Job: carry a 1.2 mm thick brass wheel on a fixed pin and drive the next wheel of a servo's gear train at 4 to 1.

Take heights from the bush face on which the part turns. The pin is 1.99 mm in diameter. The carried wheel lies from 0.1 to 1.3 mm and is broached to suit whatever end you give this part. The driven wheel has 48 teeth, module 0.3, 20 degrees, shift -0.3, lies from 1.8 to 3.3 mm, and its axis is 9.0 mm away. Another gear rests on this part's top end, which must be at 3.8 mm. From that height up, the teeth of a large wheel pass 2.32 mm from the pin's axis.

It runs at 3,230 rpm in grease and carries 0.05 N m at stall. Pressing on the wheel must leave it free on the pin. We make 200,000 servos a year, with one in each.

Four to 1 against 48 teeth means 12 teeth, with a profile shift of +0.3 that limits undercut and keeps the 9.0 mm centres. At stall they carry 50 / 1.8 = 28 N, light enough for brass C360, turned, reamed and hobbed.

The same teeth run the full 3.8 mm. Over the lower 1.3 mm they are turned down from 4.38 to 3.7 mm across, which makes a toothed stub for the wheel and a shoulder that stops it. Since teeth carry the torque, the press can be light. That matters, because only 0.5 mm of brass lies between the roots and the bore. I ream the bore to 2.03 mm, so some play on the pin is left after pressing.

The upper 2.5 mm drives the next wheel. Its tips would pass the large wheel's teeth by only 0.13 mm, so the top edge has a long 0.4 mm chamfer.

CAD program (CadQuery, mm):

```python
"""First pinion."""

import math
import cadquery as cq

GEAR_CHAMFER = 0.1
PRESSURE_ANGLE, SHIFT = 20, 0.3
FAST = 0.03
WHEEL_FACE = 1.2
MODULE, COUNT, PINION_FACE = 0.3, 12, 2.5
PINION_CHAMFER = 0.4  # its long chamfer keeps the top edge clear of the large wheel's teeth
PROUD = 0.1  # a thrust face, above what surrounds it
STUB_D, STUB_LENGTH = 3.7, WHEEL_FACE + PROUD

TIP_D = MODULE * (COUNT + 2 + 2 * SHIFT)
ROOT_D = MODULE * (COUNT - 2.5 + 2 * SHIFT)

PINION_BORE_D = 2.03  # 0.03 of play is left after pressing


def polar(radius, angle):
    return radius * math.cos(angle), radius * math.sin(angle)


def half_tooth(radius):
    """Half the angle that an involute tooth takes at that radius."""
    alpha, pitch_r = math.radians(PRESSURE_ANGLE), MODULE * COUNT / 2
    thickness = MODULE * (math.pi / 2 + 2 * SHIFT * math.tan(alpha)) - FAST
    roll = math.acos(min(pitch_r * math.cos(alpha) / radius, 1))
    return thickness / 2 / pitch_r + (math.tan(alpha) - alpha) - (math.tan(roll) - roll)


def tooth_gap(length):
    """One of the gaps that the hob cuts; a tooth stands on +x."""
    root, tip = ROOT_D / 2, TIP_D / 2 + 0.02
    base = MODULE * COUNT / 2 * math.cos(math.radians(PRESSURE_ANGLE))
    pitch = 2 * math.pi / COUNT
    radii = (root, base, (base + tip) / 2, tip)
    left = [polar(r, half_tooth(r)) for r in radii]
    right = [polar(r, pitch - half_tooth(r)) for r in radii]
    return (
        cq.Workplane("XY")
        .moveTo(*left[0])
        .threePointArc(polar(root, pitch / 2), right[0])
        .lineTo(*right[1])
        .threePointArc(right[2], right[3])
        .lineTo(*polar(tip + MODULE, pitch / 2))
        .lineTo(*left[3])
        .threePointArc(left[2], left[1])
        .close()
        .extrude(length)
    )


def pinion_blank():
    """Section of a pinion's outside, from the stub's end."""
    c, stub_r, tip_r, length = GEAR_CHAMFER, STUB_D / 2, TIP_D / 2, STUB_LENGTH + PINION_FACE
    return [(stub_r - 2 * c, 0), (stub_r, 2 * c), (stub_r, STUB_LENGTH), (tip_r, STUB_LENGTH), (tip_r, length - PINION_CHAMFER), (tip_r - PINION_CHAMFER, length)]


length = STUB_LENGTH + PINION_FACE
gear = (
    cq.Workplane("XZ")
    .polyline([(0, 0), *pinion_blank(), (0, length)])
    .close()
    .revolve(360, (0, 0), (0, 1))
    .faces(">Z")
    .workplane()
    .hole(PINION_BORE_D)
    .edges("%CIRCLE")
    .edges(cq.selectors.RadiusNthSelector(0))
    .chamfer(GEAR_CHAMFER)
)
gap = tooth_gap(length)
for k in range(COUNT):
    gear = gear.cut(gap.rotate((0, 0, 0), (0, 0, 1), k * 360 / COUNT))

result = gear
```
